- Arm that turns a helicopter servo's rotation into the pull and push of a link. The owner fits it after centring.
- Datum: output axis, Z 0 at the case's top face.
- Output shaft: 28 round serrations, Ø3.1 over the crests and 2.92 in the roots, up to Z 1.9. A nose on top, Ø2.3 tapering to 1.9, ends at Z 2.4.
- Held by a 1.0 x 3 mm screw with a Ø2.6 flange, driven into the nose.
- A case screw's head, Ø1.7, stands up to Z 0.6, its centre 3.2 mm from the axis.
- Links: 0.6 mm wire, at 3.2 or 4.8 mm from the axis.
- Nothing above Z 5.1, screw head (0.85 mm) included.
- Stall torque 10 mN·m; -10 to 50 °C.
- 300,000 a year.

At stall the outer link pulls with 10 / 4.8 = 2.1 N. The arm is 2.0 mm wide and 0.9 mm thick. Where it leaves the blend at the hub, the stress is 2.1 x 2.6 / 0.6 = 9 MPa, which is low for PA6. Tough nylon also takes the wire ends in plain Ø0.7 holes.

The arm lies at the top of the hub, 2.1 mm above the case, so it swings clear of the screw head. The hub is Ø4.2 and leaves about 0.55 mm round the serrations.

The socket is 0.02 mm tight, so the horn stays put while the owner tries its position, in steps of 12.9°. A 0.35 mm chamfer at the mouth centres it. The screw clamps a 0.6 mm floor onto the nose and reaches 2.4 mm into the shaft.

The flat top face is the parting plane, and all holes lie along the draw, so a simple two-plate mould makes it.

The model, in FreeCAD:

```python
"""Horn, drawn upside down: z = 0 is its top face, which lies at Z 3.0 once fitted, and z runs down toward the case."""

import math
import FreeCAD as App
import Part
from FreeCAD import Vector

DRAFT = 0.5
LEAD_IN = 0.1
PRESS = 0.02
SPLINE_D = 3.1
SPLINE_ROOT = 2.92
SPLINE_TEETH = 28
TIP_D = 2.1
TIP_L = 0.5
HUB_D, HUB_H, ARM_W, ARM_T, ARM_TIP, ARM_BLEND_R = 4.2, 2.6, 2.0, 0.9, 6.3, 0.6
LINK_HOLES, LINK_HOLE_D, HORN_HOLE_D, HORN_FLOOR, HORN_MOUTH = (3.2, 4.8), 0.7, 1.15, 0.6, 0.35


def polar(radius, degrees, centre=(0, 0)):
    return Vector(centre[0] + radius * math.cos(math.radians(degrees)), centre[1] + radius * math.sin(math.radians(degrees)), 0)


def serration(less=0.0):
    """Round ridges and flutes in turn."""
    step, mean = 180 / SPLINE_TEETH, ((SPLINE_D + SPLINE_ROOT) / 2 - less) / 2
    crests = [((SPLINE_ROOT if k % 2 else SPLINE_D) - less) / 2 for k in range(2 * SPLINE_TEETH)]
    return Part.Face(Part.Wire([Part.Arc(polar(mean, (k - 0.5) * step), polar(r, k * step), polar(mean, (k + 0.5) * step)).toShape() for k, r in enumerate(crests)]))


def outline():
    """Hub and arm in plan, with a blend in each corner between them."""
    hub_r, half = HUB_D / 2, ARM_W / 2
    blend_y = half + ARM_BLEND_R
    blend_x = math.sqrt((hub_r + ARM_BLEND_R) ** 2 - blend_y ** 2)
    angle = math.degrees(math.atan2(blend_y, blend_x))
    middle = (angle + 180 + 270) / 2
    tip_x = ARM_TIP - half
    hub_top, hub_bottom = polar(hub_r, angle), polar(hub_r, -angle)
    arm_top, arm_bottom = Vector(blend_x, half, 0), Vector(blend_x, -half, 0)
    tip_top, tip_bottom = Vector(tip_x, half, 0), Vector(tip_x, -half, 0)
    curves = [
        Part.Arc(hub_top, Vector(-hub_r, 0, 0), hub_bottom),
        Part.Arc(hub_bottom, polar(ARM_BLEND_R, -middle, (blend_x, -blend_y)), arm_bottom),
        Part.LineSegment(arm_bottom, tip_bottom),
        Part.Arc(tip_bottom, Vector(ARM_TIP, 0, 0), tip_top),
        Part.LineSegment(tip_top, arm_top),
        Part.Arc(arm_top, polar(ARM_BLEND_R, middle, (blend_x, blend_y)), hub_top),
    ]
    return Part.Face(Part.Wire([c.toShape() for c in curves]))


plan = outline()
horn = plan.extrude(Vector(0, 0, ARM_T))
hub_h = HUB_H - ARM_T
hub = Part.makeCone(HUB_D / 2, HUB_D / 2 - hub_h * math.tan(math.radians(DRAFT)), hub_h, Vector(0, 0, ARM_T))
horn = horn.fuse(hub).removeSplitter()

# The socket pushes tight onto the output spline, 28 teeth on 3.1, and its mouth centres it
socket = serration(PRESS).translated(Vector(0, 0, HORN_FLOOR + TIP_L)).extrude(Vector(0, 0, HUB_H))
horn = horn.cut(socket)
mouth_h = HORN_MOUTH + LEAD_IN
horn = horn.cut(Part.makeCone(SPLINE_ROOT / 2 - LEAD_IN, SPLINE_ROOT / 2 + HORN_MOUTH, mouth_h, Vector(0, 0, HUB_H - mouth_h)))
horn = horn.cut(Part.makeCone(TIP_D / 2, TIP_D / 2 + 2 * LEAD_IN, TIP_L, Vector(0, 0, HORN_FLOOR)))
horn = horn.cut(Part.makeCylinder(HORN_HOLE_D / 2, HUB_H + 2, Vector(0, 0, -1)))
for x in LINK_HOLES:
    horn = horn.cut(Part.makeCylinder(LINK_HOLE_D / 2, HUB_H + 2, Vector(x, 0, -1)))

result = horn
Part.show(result)
```
